Wanted: the hub that joins two toothed rings to a track robot's drive shaft, 80 a year.

All positions are along the shaft from its shoulder, going outboard. The shaft's seat is 39.92 mm in diameter and has a key 12 wide and 80 long, which stands 3 mm proud. An M30 × 1.5 thread runs from 95 to 110 for a shaft nut 45 mm across and 7 thick, which clamps the hub against the shoulder. The rings are 12 mm thick, bored 70.2, and welded on with their middles at 6 and 120.

Peak torque is 750 N m, shared by the rings. The track's guide parts run between them, so stay within 200 mm diameter there. It works in mud, and in fires up to 1000 °C.

A round part with stepped seats is a turning job, and nickel alloy 230 welds to the rings without preheating, with a nickel filler. It yields at about 100 MPa at 1000 °C. The hub is 126 mm long, which puts a ring at each end. Seats of 70 mm diameter and 12 mm length take the rings, and the 80 mm body between them gives each a shoulder, so their spacing needs no fixture.

The 40 mm bore is only 95 mm long, to meet the nut where the thread begins. Beyond that the hub opens to 58 mm, so the 45 mm nut sits inside it with room for a socket. This leaves 6 mm of wall under the outer ring.

Six grooves are broached in the bore, 12 wide and 60° apart, for six splines on the shaft, 3 mm high and 80 long. Between them the nut still bears on 151 of its 334 mm². A single key in a 304 hub would do only in the cold. At peak it pushes with 750 / 0.020 = 37.5 kN on 3 × 68 mm of flank, which is 184 MPa. That is close under the 205 MPa yield of cold 304, but at 1000 °C 304 yields at about 12 MPa, and the flank then holds only 12 × 3 × 68 × 0.020 = 49 N m. A longer key won't mend that, as the peak would need fifteen times the flank. Nor can the drive be held to 49 N m: at the rings' pitch radius of 138 mm that pulls 0.36 kN a track, too little for the 800 kg robot to climb 1 in 10. So the hub is of alloy 230, and has the six splines. Their 6 × 3 × 80 = 1440 mm² of flank takes the 37.5 kN at 26 MPa, which leaves room for uneven sharing.

A ring of 304 bears only 12 / √3 = 7 MPa of shear at that heat. So each is welded with an 8 mm fillet round the hub's 80 mm body, where half the peak, 375 / 0.040 = 9.4 kN on π × 80 × 8 = 2011 mm², makes 4.7 MPa.

The shaft's designer is asked for the six splines in place of the key, and for a stronger alloy. The peak twists the shaft's 40 mm core at 60 MPa, and the track's pull of 750 / 0.138 = 5.4 kN, 63 mm from the shoulder, bends it at 54 MPa. Together that needs a yield of over √(54² + 3 × 60²) = 117 MPa at 1000 °C, which is more than alloy 230 is counted on for, but which a cast nickel alloy such as 713C has. A keyed shaft fits the same grooves, but only for cold work: even in this hub one key's flank holds no more than 100 × 3 × 68 × 0.020 = 408 N m at 1000 °C.

The model, in build123d:

```python
"""Sprocket hub, of nickel alloy 230."""

import math
from build123d import *

CHAMFER = 0.8
RING_Y = 57
PLATE_T = 12
SPLINES = (6, 12)  # how many, and their width
HUB_SEAT_L = 95


def polar(radius, degrees, centre=(0, 0)):
    return centre[0] + radius * math.cos(math.radians(degrees)), centre[1] + radius * math.sin(math.radians(degrees))


def heading(a, b):
    return math.degrees(math.atan2(b[1] - a[1], b[0] - a[0]))


def outline(points, plane=Plane.XY):
    """A face through points (x, y) or (x, y, corner radius)."""
    flat = [p[:2] for p in points]
    if sum(a[0] * b[1] - b[0] * a[1] for a, b in zip(flat, flat[1:] + flat[:1])) < 0:
        flat.reverse()
    with BuildSketch() as sketch:
        Polygon(*flat, align=None)
        for x, y, radius in (p for p in points if len(p) > 2):
            fillet(sketch.vertices().sort_by_distance((x, y, 0))[0], radius)
    return plane * sketch.sketch


def box_outline(x0, x1, y0, y1, radius=0, plane=Plane.XY):
    return outline([(*p, radius) if radius else p for p in ((x0, y0), (x1, y0), (x1, y1), (x0, y1))], plane)


def section(points):
    """Half the section of a turned piece, from points (radius, z) or (radius, z, chamfer)."""
    corners = []
    for before, p, after in zip(points[-1:] + points[:-1], points, points[1:] + points[:1]):
        corners += [polar(p[2], heading(p, q), p) for q in (before, after)] if len(p) > 2 else [p]
    return outline(corners, Plane.XZ)


def cut(sketch, depth=None):
    """Takes the sketch out of the part being built: right through, or to a depth below its plane."""
    extrude(sketch, amount=-depth if depth else 2000, both=not depth, mode=Mode.SUBTRACT)


length, (count, width) = 2 * RING_Y + PLATE_T, SPLINES
with BuildPart() as hub:
    revolve(section([(20, 0, CHAMFER), (35, 0, CHAMFER), (35, PLATE_T), (40, PLATE_T), (40, length - PLATE_T), (35, length - PLATE_T), (35, length, CHAMFER), (29, length), (29, HUB_SEAT_L), (20, HUB_SEAT_L)]))
    for k in range(count):  # grooves for the shaft's splines, which stand 3 high
        cut(Rot(0, 0, 360 * k / count) * box_outline(0, 23.3, -width / 2, width / 2))

result = hub.part
```
